A door latch's lock lever must stay locked or unlocked without being held. It turns about a pin and swings 12° to either side of a line from that pin to a fixed 1.5 mm hole, 31 mm away in the plastic body and 6 mm deep. The lever has its own 1.5 mm through hole, 4 mm long, at 19.5 mm from the pin. This spring joins the two holes and should press the lever onto its stop at either end with at least 100 Nmm. The body's top and the lever's underside are 3.7 mm apart; there is free space beside the line between the holes. Expect grease, damp and a production of 300,000 a year.

The holes are 12.6 mm apart at either end of the swing and 11.5 mm apart at the middle. A spring that pushes them apart therefore has a dead centre half way and drives the lever to whichever side it is on.

A compression spring would need guiding over so short a span. I use a torsion spring whose coil floats beside the line. It has about 1.4 turns of 1.3 mm wire at 9 mm mean diameter, and is some 3.2 mm high, so it fits the 3.7 mm gap.

Both ends are cranked: one 8.8 mm down into the body's hole, the other 6.3 mm up, which takes it about 3.7 mm into the lever's. The long ends keep it in place without clips.

Wound 15° at rest, the coil gives about 165 Nmm, which should hold the lever with well over 100 Nmm, an estimate to be tested. Stress is highest at dead centre, which limits the preload. It is made of spring steel on a wire former, with a zinc flake coat. The program draws it as fitted, already wound: the former must leave its legs 15° further open, or it would lie slack at both stops.

The part in FreeCAD (millimetres):

```python
"""Toggle spring. Pushes its ends apart, and so holds the lock lever on either stop.

Drawn as fitted, wound 15°, with the lever on one stop. The origin is on the coil's axis, at the middle of its top wire,
0.7 mm below the lever's underside; z points up to the lever.
"""

from math import acos, atan2, cos, degrees, radians, sin, sqrt
import FreeCAD as App
import Part
from FreeCAD import Vector


def polar(r, angle):
    return Vector(r * cos(radians(angle)), r * sin(radians(angle)), 0)


pawl_at = Vector(36.5, 1, 0)
lock_swing = 24
toggle_coil = Vector(28, 24.5, 0)
toggle_angle = 87
toggle_at = pawl_at + polar(19.5, toggle_angle)
anchor_at = pawl_at + polar(31, toggle_angle + lock_swing / 2)  # on the dead centre, half way through the swing
toggle = dict(r=4.5, turns=1, wire=1.3, pitch=-1.35, first=anchor_at - toggle_coil, last=toggle_at - toggle_coil, ends=(-8.8, 6.3))


def winding(r, turns, first, last):
    """Where a torsion spring's coil begins and how far it winds, so that its legs reach first and last."""
    start = degrees(atan2(first.y, first.x) + acos(r / first.Length))
    return start, 360 * turns + (degrees(atan2(last.y, last.x) - acos(r / last.Length)) - start) % 360


def bent_leg(begin, knee, end, radius):
    """The edges from begin to end, with a round bend at the knee."""
    along = (knee - begin).normalize()
    onward = (end - knee).normalize()
    bend_start = knee - along * radius
    bend_middle = knee + (onward - along) * (radius * (1 - sqrt(0.5)))  # the leg turns square at the knee
    bend_end = knee + onward * radius
    return [
        Part.LineSegment(begin, bend_start).toShape(),
        Part.Arc(bend_start, bend_middle, bend_end).toShape(),
        Part.LineSegment(bend_end, end).toShape(),
    ]


def torsion_spring(r, turns, wire, pitch, first, last, ends):
    start, angle = winding(r, turns, first, last)
    coil = Part.makeHelix(abs(pitch), abs(pitch) * angle / 360, r)
    coil = coil if pitch > 0 else coil.mirror(Vector(0, 0, 0), Vector(0, 0, 1))
    coil = coil.rotated(Vector(0, 0, 0), Vector(0, 0, 1), start)
    coil = coil.Edges[0]

    roots = coil.valueAt(coil.FirstParameter), coil.valueAt(coil.LastParameter)
    knees = [Vector(tip.x, tip.y, root.z) for root, tip in zip(roots, (first, last))]
    tips = [knee + Vector(0, 0, end) for knee, end in zip(knees, ends)]
    path = Part.Wire(
        bent_leg(tips[0], knees[0], roots[0], 2 * wire)
        + [coil]
        + bent_leg(roots[1], knees[1], tips[1], 2 * wire)
    )
    profile = Part.Wire(Part.Circle(tips[0], Vector(0, 0, 1), wire / 2).toShape())
    return path.makePipeShell([profile], True, False)


result = torsion_spring(**toggle)
Part.show(result)
```
